On a leaf loader, a swinging boom's mast stands in a channel-shaped bracket of 4 mm plate, and two of these pieces, 1,000 a year, stiffen it. The channel's back is welded to the machine; its two level flanges are 192 mm apart inside, 170 mm wide at the root, with 4 mm inside bend radii, and carry the 32 mm mast 107 mm out from the back's inner face. The two pieces stand upright with their mid-planes 28 mm to either side of the mast's axis, clear of its 38 mm bushes. The mast rests on the upper flange with 290 N, doubled in bumps, and the loaded boom pushes one flange out and the other in with about 0.8 kN; it all lives outdoors.

Left alone, the upper flange would be a 4 mm cantilever: 290 × 107 / (170 × 4²/6) = 68 MPa at rest and twice that in a bump, and the mast would nod with it. An upright plate between the flanges makes them work as one deep section.

So this is a rectangle of 4 mm S235, laser cut, welded in and powder coated with the bracket. It is 107 mm long and reaches from the channel's back to the mast's axis, so the load comes down beside the web and not beyond it. At 191.6 mm high it slips between the flanges with 0.4 mm to spare. The two rear corners are cut off by 8 mm to clear the channel's bends; square corners would catch on the radii and hold the plate away from the back.

The model, in CadQuery:

```python
"""Mast web, drawn lying flat: X runs out from the back's inner face, Y is up from mid-height, Z is the thickness."""

import cadquery as cq

SHELL_T = 3
FRAME_T = 4
WELD_PLAY = 0.4
BORE = 178
DUCT = BORE + 2 * SHELL_T
FRONT = 320
DUCT_Y = DUCT / 2 - FRONT
MAST_Y = -25
BRACKET_H = 200
BRACKET_REACH = MAST_Y - DUCT_Y - DUCT / 2

web = (
    cq.Workplane("XY")
    .box(
        BRACKET_REACH - FRAME_T,
        BRACKET_H - 2 * FRAME_T - WELD_PLAY,
        FRAME_T,
        centered=(False, True, True),
    )
    .edges("|Z and <X")
    .chamfer(2 * FRAME_T)
)

result = web
```
